A quadcopter's two landing legs are pulled off by hand for packing. Design the socket that stays on the aircraft.

Datum: the bracket's pad on the leg's axis, z down along the leg, x outward. The pad is round, 18 mm across, with an M6 thread in the middle, 9.5 mm deep, and a 2.03 mm hole at x 7.

The leg ends in a plug 11.94 mm across, from z 10.5 to 24, with a flange of 16.6 mm whose upper face lies at z 24. A slot 3.1 mm wide runs fore and aft across the plug's end, from z 10.5 to 14. A hand-turned M18 x 1 union nut draws the flange up against you; it needs thread from z 16 to 24.

A hard landing puts 510 N upright on the foot, 91 mm outside the pad: 46 N m, in the x-z plane. The skid must not twist. Outdoor use; 1,000 a year.

Bending rules this turned part. At the thread's undercut, 16.6 mm outside and 12 mm inside, even the whole moment there, 44 N m, gives 134 MPa. 7075 yields at 503, so the thin thread has margin.

The bore is 12 mm, a sliding fit on the plug, and 20 mm deep. Its floor is 4 mm thick and takes an M6 screw from inside; the head clears the plug's end by 0.5 mm. Tipping about the pad's rim, at 8.7 mm, loads that screw with 5.3 kN, or 265 MPa on its 20.1 mm². A pressed 2 mm dowel at x 7 stops the socket from turning.

A 3 mm pin is pressed across the bore at z 12, fore and aft, and fits the plug's slot. The skid can turn by about half a degree either way. In that direction the pin's holes lie on the neutral line of the landing's bending.

The pin goes in last, since it would block the screw's key.

The model, in build123d:

```python
"""Leg socket. Here z points up the leg, and the bracket's pad lies at z = -4: the brief's z is -4 less this one. x points outward in both."""

import math
from build123d import *

DOWEL = (2, 6)
PIN_D = 3
PIN_PRESS = 0.02
PAD_Z = (-4, 5.5)
LEG_THREAD = 18
LEG_DOWEL_X = 7
LEG_DOWEL_SUNK = 3
LEG_KEY_Z = -17
SOCKET_FLOOR = -8
SOCKET_OUTSIDE = [(16.8, -28), (LEG_THREAD, -27.4), (LEG_THREAD, -20), (16.6, -20), (16.6, -18), (18, -18), (18, PAD_Z[0] - 0.3), (17.4, PAD_Z[0])]
SOCKET_INSIDE = [(12.8, -28), (12, -27.6), (12, SOCKET_FLOOR), (6.4, SOCKET_FLOOR), (6.4, PAD_Z[0])]


def tan(angle):
    return math.tan(math.radians(angle))


def outline(points, plane=Plane.XY, inset=0, corner=0):
    with BuildSketch(plane) as sketch:
        Polygon(*points, align=None)
        if inset:
            offset(amount=-inset, kind=Kind.INTERSECTION)
        if corner:
            fillet(sketch.vertices(), corner)
    return sketch.sketch


def section(outside, inside=None):
    """Half the section of a turned piece, to revolve about z."""
    inside = inside or [(0, outside[0][1]), (0, outside[-1][1])]
    return outline([(d / 2, z) for d, z in [*outside, *inside[::-1]]], Plane.XZ)


def peg(at, d, zs, taper=0):
    """An upright cylinder of diameter d at zs[0], which widens by its taper toward zs[1]."""
    plane, h = Plane((*at, zs[0]), z_dir=(0, 0, zs[1] - zs[0])), abs(zs[1] - zs[0])
    return Solid.make_cone(d / 2, d / 2 + h * tan(taper), h, plane) if taper else Solid.make_cylinder(d / 2, h, plane)


with BuildPart() as socket:
    revolve(section(SOCKET_OUTSIDE, SOCKET_INSIDE))
    add(peg((LEG_DOWEL_X, 0), DOWEL[0] - PIN_PRESS, (PAD_Z[0], PAD_Z[0] - LEG_DOWEL_SUNK - 0.5)), mode=Mode.SUBTRACT)
    with Locations(Pos(0, 0, LEG_KEY_Z + 1) * Rot(90, 0, 0)):
        Cylinder((PIN_D - PIN_PRESS) / 2, 30, mode=Mode.SUBTRACT)

result = socket.part
```
